A drawer holds the flat panel in an X-ray detector, and its thin bent flange needs a solid front that carries the pull handle and guides the latch. Measure from the midpoint between the handle's two M5 screws, which sit 64 mm to each side and come from behind through the 1.9 mm flange. The latch's 5.9 mm stem turns 116 mm to the right. The flange reaches from 11 mm below that line to 14 mm above it, and from 178 mm on the left to 245.5 mm on the right. End caps on the housing stand 249 mm out on both sides; there are 18 mm free below and 46 above. Staff pull with up to 150 N many times a year and wipe it with disinfectant. Build 200 a year.

Seen from the front this is a straight bar, so I saw it from 6061 flat bar, round its edges, drill three holes and powder-coat it against disinfectant. The latch's hole is plugged for coating: 0.06 to 0.1 mm of powder on its wall would take 0.12 to 0.2 mm off its diameter, and the stem has only 0.2 mm of play.

The bar's outer edges are all rounded to 1 mm before coating. Left sharp, they could cut a hand or a glove, and powder would run thin on them.

Its 12 mm thickness does two jobs. It gives the latch's stem a bearing twice as long as the stem is thick; with a 6.1 mm hole the knob turns freely but doesn't wobble. It also stiffens the flange, which would bow at the handle if it were pulled alone.

The handle's screws pass 5.5 mm holes and tighten into the handle's feet, so bar and flange are clamped between and no screw shows.

The bar is 28 mm high. It starts level with the flange's lower edge and ends 3 mm above its bend, which hides the rounded edge. It is 425 mm long: it starts level with the flange's left end and ends 2 mm short of the right end cap.

CAD program (CadQuery, mm):

```python
"""Tray front. Seen from the front, x points up, y to the left and z toward the viewer.
The origin lies on the bar's back plane, 24 mm above the midpoint between the handle's screws."""

import cadquery as cq

TRAY_FRONT_X, TRAY_FRONT_Y, HANDLE_SPAN, TRAY_KNOB_Y = (-35, -7), (-247, 178), 128, -116
TRAY_MID = sum(TRAY_FRONT_X) / 2 - 3
LATCH_STEM = 6
CLEAR = {3: 3.4, 4: 4.5, 5: 5.5, 6: 6.6, 8: 9, 10: 11, 12: 13.5}


def span(half):
    return (-half, half)


TRAY_FRONT_SCREWS = [(TRAY_MID, y) for y in span(HANDLE_SPAN / 2)]
TRAY_FRONT_THICK = 12

bar = (
    cq.Workplane("XY", origin=(TRAY_FRONT_X[0], TRAY_FRONT_Y[0], 0))
    .box(
        TRAY_FRONT_X[1] - TRAY_FRONT_X[0],
        TRAY_FRONT_Y[1] - TRAY_FRONT_Y[0],
        TRAY_FRONT_THICK,
        centered=False,
    )
    .edges()
    .fillet(1)  # spares hands and gloves, and keeps the powder from running thin
    .faces(">Z")
    .workplane(origin=(0, 0, 0))
    .pushPoints(TRAY_FRONT_SCREWS)
    .hole(CLEAR[5])
    .pushPoints([(TRAY_MID, TRAY_KNOB_Y)])
    .hole(LATCH_STEM + 0.1)
)

result = bar
```
